- Needed: 30,000 covers a year for a palm-sized camera quadcopter. The cover also holds the camera.
- Datum: craft centre at floor level, x aft, z up.
- Camera: 10 mm barrel, 6.5 long, bezel centre at (-20.4, 0, 28.8), looking 13 degrees up. Behind it come a 10.4 mm square holder, 3 long, and a board 12 wide and 1 thick. It goes in from inside, without tools, and pulls with 4.6 N in a fall.
- A transmitter follows 2 mm behind that board; its aerial ends at (-8.4, -1, 37.5).
- Two posts at (0, ±18.4), tops at z 20.8, take 1.4 x 4 mm screws with 3.8 mm heads. Round each post's end sits a rubber grommet of the circuit board, 4.7 mm across; it stands 0.3 mm proud of the post until the cover presses it down.
- Ducts at (±23, ±23): 32.4 mm bore, tops at z 21.5. Blade tips turn up to z 21.1.
- A lamp board's upper edge, x 22.4 to 23.4, z 21.5, must not rise.
- A button at (9.3, 0.4) is pressed from above.
- Height limit: z 45.

The cover has to give in a crash and still hold a camera, so I mould it in PP with a 0.8 mm skin. PP also lets the camera's catches bend.

The barrel sits in a 10.05 mm nose opening, under a saddle. Two cheeks, cut at 13 degrees, seat the camera's board, and two barbs press it onto them. Their catches slope at 45 degrees, so they take up play and let go under a firm push.

Two ears reach the posts. Each has a 1.8 mm hole and a sunk seat over a 0.7 mm floor, which leaves 3.3 mm of a 4 mm screw in the post. The ear's foot, 5.2 mm across, presses the grommet down level with the post's top.

The rim runs at z 21.6 and arches 0.7 mm higher over the ducts, about 1 mm clear of the blades. Two ribs in the tail stop 0.1 mm above the lamp board.

The long top slot gives access to the button, and a vent gives the aerial's end room. Both draw upward with the side windows. Only the lens opening and a tail keyhole need slides.

The part in CadQuery (millimetres):

```python
"""Canopy."""

import math
import cadquery as cq

DRAFT = math.tan(math.radians(1))
ARM = 23  # each shaft from both centre lines: 65 across the diagonal
ROTORS = {
    "front left": ((-ARM, -ARM), 45, -1, -25),
    "front right": ((-ARM, ARM), -45, 1, 26),
    "rear right": ((ARM, ARM), -135, -1, 55),
    "rear left": ((ARM, -ARM), 135, 1, 2),
}
DUCT_TOP = 21.5
BORE_R = 16.2
POST_AT = 18.4
POST_TOP = 20.8
LAMP_X = 22.4
CANOPY_WALL, CANOPY_Z = 0.8, DUCT_TOP + 0.1
CANOPY_NET = [
    [(-22.2, 0, 19), (-21.5, 0, 22), (-20.9, 0, 24.5), (-20.2, 0, 27.5), (-19.4, 0, 31), (-18.3, 0, 35.7), (-13, 0, 37.8)],
    [(-22.2, 3.5, 19), (-21.5, 3.5, 22), (-20.9, 3.5, 24.5), (-20.2, 3.5, 27.5), (-19.4, 3.3, 31), (-18.3, 2.6, 35.5), (-13, 1.6, 37.8)],
    [(-22.2, 6.3, 19), (-21.5, 6.3, 22), (-20.9, 6.3, 24.5), (-20.2, 6.3, 27.5), (-19.4, 6, 31), (-17.9, 5.2, 35), (-12.6, 3.2, 37.7)],
    [(-17.5, 8.7, 19), (-17, 8.5, 22), (-16.7, 8.3, 24.5), (-16.3, 8.1, 27.5), (-15.8, 7.7, 31), (-15, 6.6, 35.4), (-11.3, 4, 37.7)],
    [(-12.5, 10.6, 19), (-12.3, 10.2, 22), (-12, 9.9, 24.5), (-11.7, 9.6, 27.5), (-11.5, 8.9, 31), (-11, 7.3, 35.8), (-9.3, 4.3, 37.7)],
    [(-8.4, 13, 19), (-8, 12.3, 22), (-7.7, 11.6, 24.5), (-7.5, 10.7, 27.5), (-7.5, 9.6, 31), (-7.5, 7.4, 35.8), (-7, 4.3, 37.7)],
    [(-5.6, 18, 19), (-5.2, 17, 22), (-4.5, 14.5, 24.3), (-5, 11.5, 27.4), (-5.2, 9.7, 31), (-5.2, 7.4, 35.6), (-5, 4.3, 37.4)],
    [(-3.7, 23, 19), (-3.4, 23, 22.6), (-2.7, 17.5, 23.7), (-2.9, 12.2, 26.2), (-3.3, 9.5, 30.4), (-3.3, 7.3, 35.2), (-3.2, 4.3, 37)],
    [(-3.2, 29, 19), (-2.8, 28.5, 22.2), (-1, 19, 23.6), (-1.3, 12.8, 25.8), (-1.6, 9.3, 29.8), (-1.6, 7.2, 34.8), (-1.6, 4.3, 36.6)],
    [(3.2, 29, 19), (2.8, 28.5, 22.2), (1, 19, 23.6), (0.3, 13.4, 25.3), (0, 9.1, 29.2), (0, 7.1, 34.4), (0, 4.3, 36.2)],
    [(3.7, 23, 19), (3.4, 23, 22.7), (2.7, 17.5, 23.9), (1.6, 11.2, 24.5), (1.7, 8.8, 28.6), (1.7, 7, 34), (1.7, 4.2, 35.7)],
    [(5.4, 17, 19), (5, 16.5, 22), (4, 13.6, 23.4), (3.6, 9.8, 24.4), (3.7, 8.6, 28.2), (3.7, 6.9, 33.5), (3.7, 4.2, 35.1)],
    [(8, 12.4, 19), (7.6, 11.9, 22), (7, 10.8, 23.4), (6.7, 9.4, 25), (6.6, 8.3, 28), (6.5, 6.8, 32.8), (6.4, 4.1, 34.4)],
    [(11.5, 10, 19), (11.2, 9.6, 22), (11, 9.2, 23.4), (10.8, 8.6, 25), (10.6, 7.9, 27.8), (10.4, 6.5, 31.8), (10, 4, 33.5)],
    [(17, 8.6, 19), (16.7, 8.2, 22), (16.5, 7.9, 23.4), (16.2, 7.6, 25), (15.8, 7.1, 27.4), (15.4, 6, 30.4), (14.4, 3.8, 32.1)],
    [(22.4, 7.2, 19), (21.7, 6.8, 22), (21.2, 6.6, 23.4), (20.7, 6.4, 25), (20, 6, 27), (19, 5.3, 29.3), (17, 3.4, 31.2)],
    [(25.8, 5.6, 19), (24.7, 5.2, 22), (24.1, 5, 23.4), (23.4, 4.8, 25), (22.5, 4.4, 27), (21, 3.8, 29), (18, 2.4, 31)],
    [(26.2, 2.6, 19), (25, 2.4, 22), (24.4, 2.3, 23.4), (23.7, 2.2, 25), (22.8, 2, 27), (21.3, 1.8, 29.2), (18.3, 1.2, 31)],
    [(26.2, 0, 19), (25, 0, 22), (24.4, 0, 23.4), (23.7, 0, 25), (22.8, 0, 27), (21.3, 0, 29.2), (18.3, 0, 31)],
]
CROWN_X, CROWN_Z, CROWN_FALL, CROWN_SHRINK = 7.5, 34.4, 0.3, (0.5, 0.25)  # the skin closes inside the long slot
EAR_END, EAR_LIP_Z, EAR_SOLID = 24.2, 20.2, 15.2
EAR_TOP, EAR_ROUND = 23, 1.4
SEAT_D, SEAT_FLOOR, SEAT_HOLE = 4.4, 0.7, 1.8
CHIN_W, CHIN_Z = 8.6, 19.7
ARCH_H = 0.7  # where the rim overhangs a duct it stands a millimetre off the blades
TOP_SLOT = [(-4.6, 0), (-3.4, -1.9), (16.7, -3.4), (16.7, 3.4), (-3.4, 1.9)], 29.5
TOP_VENT = [(-11.2, 0), (-9.1, -4.2), (-5.8, -4.1), (-7.9, 0), (-5.8, 4.1), (-9.1, 4.2)], 35
SIDE_WINDOW = [(-4.8, 8.3), (3, 8.2), (-0.7, 12.6), (-4.9, 10.5)], 23.6
WINDOW_ROUND = 0.35
KEYHOLE_D, KEYHOLE_Z, KEYHOLE_SLIT = 3.1, 27.4, 1.2
KEEPER_Y, KEEPER_LAP = 2.5, 0.4  # two ribs in the tail keep the lamp board in its slot
LENS_AT, LENS_TILT, LENS_D = (-20.4, 0, 28.8), 13, 10
LENS_BORE, NOSE_SKIN = LENS_D + 0.05, 0.75  # a level slide moulds the opening, centred on the lens this far behind its bezel
BARREL_L, HOLDER_W, HOLDER_L = 6.5, 10.4, 3
SENSOR_W, SENSOR_T = 12, 1
CANOPY_RIB, SADDLE_X, SADDLE_Z = 0.7, -16, 28
CHEEK_X, CHEEK_Z, CHEEK_TOP, CHEEK_PLAY = -13.2, 24, 29, 0.2
BARB_X, BARB_Z, BARB, BARB_LEAD = -8.75, 30, 0.6, 35  # drawn free: the sensor board keeps each barb bent aside by 0.3
CAMERA = cq.Plane(LENS_AT, (0, -1, 0), (-math.cos(math.radians(LENS_TILT)), 0, math.sin(math.radians(LENS_TILT))))
CAMERA_BACK = BARREL_L + HOLDER_L + SENSOR_T


def block(x0, x1, y0, y1, z0, z1, lean_x=0.0, lean_y=0.0):
    """A block with these sides at z0; they lean outward by lean_x and lean_y per millimetre on the way to z1."""
    height = z1 - z0
    return (
        cq.Workplane("XY", origin=((x0 + x1) / 2, (y0 + y1) / 2, z0))
        .rect(x1 - x0, y1 - y0)
        .workplane(offset=height)
        .rect(x1 - x0 + 2 * lean_x * height, y1 - y0 + 2 * lean_y * height)
        .loft(ruled=True)
    )


def half_turn(part):
    return part.rotate((0, 0, 0), (0, 0, 1), 180)


def faired(points, times, closed=False):
    """A guide line with its corners cut, again and again."""
    for _ in range(times):
        cut = [a + (b - a) * t for a, b in zip(points, points[1:] + points[:closed]) for t in (0.25, 0.75)]
        points = cut if closed else [points[0], *cut[1:-1], points[-1]]
    return points


def canopy_rings(count=22):
    """The canopy's contours at even steps from the skirt to the crown."""
    half = [[cq.Vector(*p) for p in line] for line in CANOPY_NET]
    for line in half:
        x = CROWN_X + (line[-1].x - CROWN_X) * CROWN_SHRINK[0]
        line.append(cq.Vector(x, line[-1].y * CROWN_SHRINK[1], CROWN_Z - CROWN_FALL * (x - CROWN_X)))
    lines = half[::-1] + [[cq.Vector(p.x, -p.y, p.z) for p in line] for line in half[1:-1]]
    rings = list(zip(*(faired(line, 4) for line in lines)))
    run = [0]
    for a, b in zip(rings, rings[1:]):
        run.append(run[-1] + sum((q - p).Length for p, q in zip(a, b)))
    even = []
    for step in range(count):
        s = run[-1] * step / (count - 1)
        i = min(sum(r <= s for r in run), len(run) - 1) - 1
        t = (s - run[i]) / (run[i + 1] - run[i])
        even.append(faired([p + (q - p) * t for p, q in zip(rings[i], rings[i + 1])], 2, closed=True))
    return even


def canopy_body(wall=0.0):
    """The canopy's skin as a solid; with wall, the room under it."""
    rings, sections = canopy_rings(), []
    for i, ring in enumerate(rings):
        below, above, points = rings[max(i - 1, 0)], rings[min(i + 1, len(rings) - 1)], []
        for k in range(0, len(ring), 2):
            if ring is above:
                inward = cq.Vector(-CROWN_FALL, 0, -1).normalized()
            else:
                inward = (above[k] - below[k]).cross(ring[k + 1] - ring[k - 1]).normalized()
            if ring is below:
                inward = cq.Vector(inward.x, inward.y, -0.2)
            points.append(ring[k] + inward * wall)
        edge = cq.Edge.makeSpline(points, periodic=True, parameters=list(range(len(points) + 1)))
        sections.append(cq.Wire.assembleEdges([edge]))
    return cq.Workplane(obj=cq.Solid.makeLoft(sections))


def canopy_floor():
    """All below the canopy's rim, which arches over the ducts and drops between them at the chin and the ears' tips."""
    floor = block(-60, 60, -60, 60, 0, CANOPY_Z)
    for at, *_ in ROTORS.values():
        floor = floor.union(cq.Solid.makeCone(BORE_R + ARCH_H, BORE_R, ARCH_H, cq.Vector(*at, CANOPY_Z)))
    floor = floor.cut(block(-30, -POST_AT - 1, -CHIN_W / 2 + 0.4, CHIN_W / 2 - 0.4, CHIN_Z, CANOPY_Z, 0.2, 0.2))
    tip = block(-4, 4, EAR_END - CANOPY_WALL, 35, EAR_LIP_Z, CANOPY_Z, 0.2, 0.3)
    seat = cq.Workplane(
        obj=cq.Solid.makeCone(SEAT_D / 2 + 0.4, SEAT_D / 2 + 0.8, CANOPY_Z - POST_TOP, cq.Vector(0, POST_AT, POST_TOP))
    )
    for drop in (tip, seat):
        floor = floor.cut(drop).cut(half_turn(drop))
    return floor


def window(outline, z):
    sketch = cq.Sketch().polygon([*outline, outline[0]]).vertices().fillet(WINDOW_ROUND)
    return cq.Workplane("XY", origin=(0, 0, z)).placeSketch(sketch).extrude(CROWN_Z + 4 - z, taper=-3)


def canopy_openings():
    """What is cut from above: slot, vent, side windows, screw seats and the ears' ends."""
    side = window(*SIDE_WINDOW)
    openings = window(*TOP_SLOT).union(window(*TOP_VENT)).union(side).union(side.mirror("XZ"))
    edge = EAR_END - 0.25 * (EAR_TOP - EAR_LIP_Z)
    ear = (
        cq.Workplane("YZ", origin=(-8, 0, 0))
        .polyline([(EAR_END, EAR_LIP_Z), (35, EAR_LIP_Z), (35, 26), (edge - 3, 26), (edge - 3, EAR_TOP + 0.9), (edge, EAR_TOP)])
        .close()
        .extrude(16)
        .edges(cq.selectors.NearestToPointSelector((0, edge, EAR_TOP)))
        .fillet(EAR_ROUND)
    )
    seat = (
        cq.Workplane("XY", origin=(0, POST_AT, POST_TOP))
        .circle(SEAT_HOLE / 2)
        .extrude(SEAT_FLOOR)
        .union(cq.Solid.makeCone(SEAT_D / 2, SEAT_D / 2 + 0.2, 6, cq.Vector(0, POST_AT, POST_TOP + SEAT_FLOOR)))
    )
    ear = ear.union(seat)
    return openings.union(ear).union(half_turn(ear))


def lens_bore(length=6.0):
    """The nose opening, from just behind the skin outward."""
    start = cq.Vector(SADDLE_X - 1.3, 0, CAMERA.toWorldCoords((0, 0, -NOSE_SKIN)).z)
    return cq.Workplane(
        obj=cq.Solid.makeCone(
            LENS_BORE / 2 - 2 * DRAFT, LENS_BORE / 2 + (length - 2) * DRAFT, length, start, cq.Vector(-1, 0, 0)
        )
    )


def keyhole(length=10.0):
    return (
        cq.Workplane("YZ", origin=(POST_AT + 1.5, 0, 0))
        .moveTo(0, KEYHOLE_Z)
        .circle(KEYHOLE_D / 2)
        .extrude(length)
        .moveTo(0, (KEYHOLE_Z + CANOPY_Z) / 2)
        .rect(KEYHOLE_SLIT, KEYHOLE_Z - CANOPY_Z)
        .extrude(length)
    )


def camera_ribs():
    """A saddle over the barrel, two cheeks whose edges seat the sensor board at its tilt, and two barbs that press it onto them"""
    cheek_y, crest = HOLDER_W / 2 + CHEEK_PLAY, SENSOR_W / 2 - BARB
    seat = CAMERA.toWorldCoords((0, 0, SENSOR_T - CAMERA_BACK))
    foot, top = (seat.x + (z - seat.z) * math.tan(math.radians(LENS_TILT)) for z in (CHEEK_Z, CHEEK_TOP))
    ribs = (
        cq.Workplane("XZ")
        .polyline([(CHEEK_X, CHEEK_Z), (foot, CHEEK_Z), (top, CHEEK_TOP), (top + DRAFT * (40 - CHEEK_TOP), 40), (CHEEK_X, 40)])
        .close()
        .extrude(-SENSOR_W)
        .intersect(block(CHEEK_X + 0.3, 0, cheek_y, cheek_y + CANOPY_RIB, CHEEK_Z - 0.1, 40, lean_y=DRAFT / 2))
        .union(block(CHEEK_X, CHEEK_X + CANOPY_RIB, cheek_y + 0.05, 12, CHEEK_Z, 40, DRAFT, DRAFT / 2))
    )
    # a lead-in, a crest, and a catch at 45 degrees that takes up the play and lets go under a thumb
    root = BARB + 0.1
    rear = BARB_X + 0.15 + root / math.tan(math.radians(BARB_LEAD))
    barb = (
        cq.Workplane("XY", origin=(0, 0, BARB_Z))
        .polyline([(BARB_X, crest), (BARB_X + 0.15, crest), (rear, crest + root), (rear, crest + root + CANOPY_RIB),
                   (BARB_X - root, crest + root + CANOPY_RIB), (BARB_X - root, crest + root)])
        .close()
        .extrude(10, taper=-1)
    )
    ribs = ribs.union(barb)
    ribs = ribs.union(ribs.mirror("XZ"))
    barrel = cq.Workplane(CAMERA).circle(LENS_BORE / 2).extrude(-(BARREL_L + 1))
    saddle = block(SADDLE_X, SADDLE_X + CANOPY_RIB, -12, 12, SADDLE_Z, 40, lean_x=DRAFT).cut(barrel)
    return ribs.union(saddle)


def canopy_room():
    """The room under the canopy, less the ears and the ribs that hold the camera and the lamp board."""
    room = (
        canopy_body(CANOPY_WALL)
        .intersect(block(-40, 40, -EAR_SOLID, EAR_SOLID, 10, 45))
        .cut(camera_ribs())
    )
    keeper = block(LAMP_X - KEEPER_LAP, 30, -CANOPY_RIB / 2, CANOPY_RIB / 2, CANOPY_Z - 1, 32, DRAFT, DRAFT)
    for y in (-KEEPER_Y, KEEPER_Y):
        room = room.cut(keeper.translate((0, y, 0)))
    return room


def make_canopy():
    return (
        canopy_body()
        .cut(canopy_room())
        .cut(canopy_floor())
        .cut(canopy_openings())
        .cut(lens_bore())
        .cut(keyhole())
    )


result = make_canopy()
```
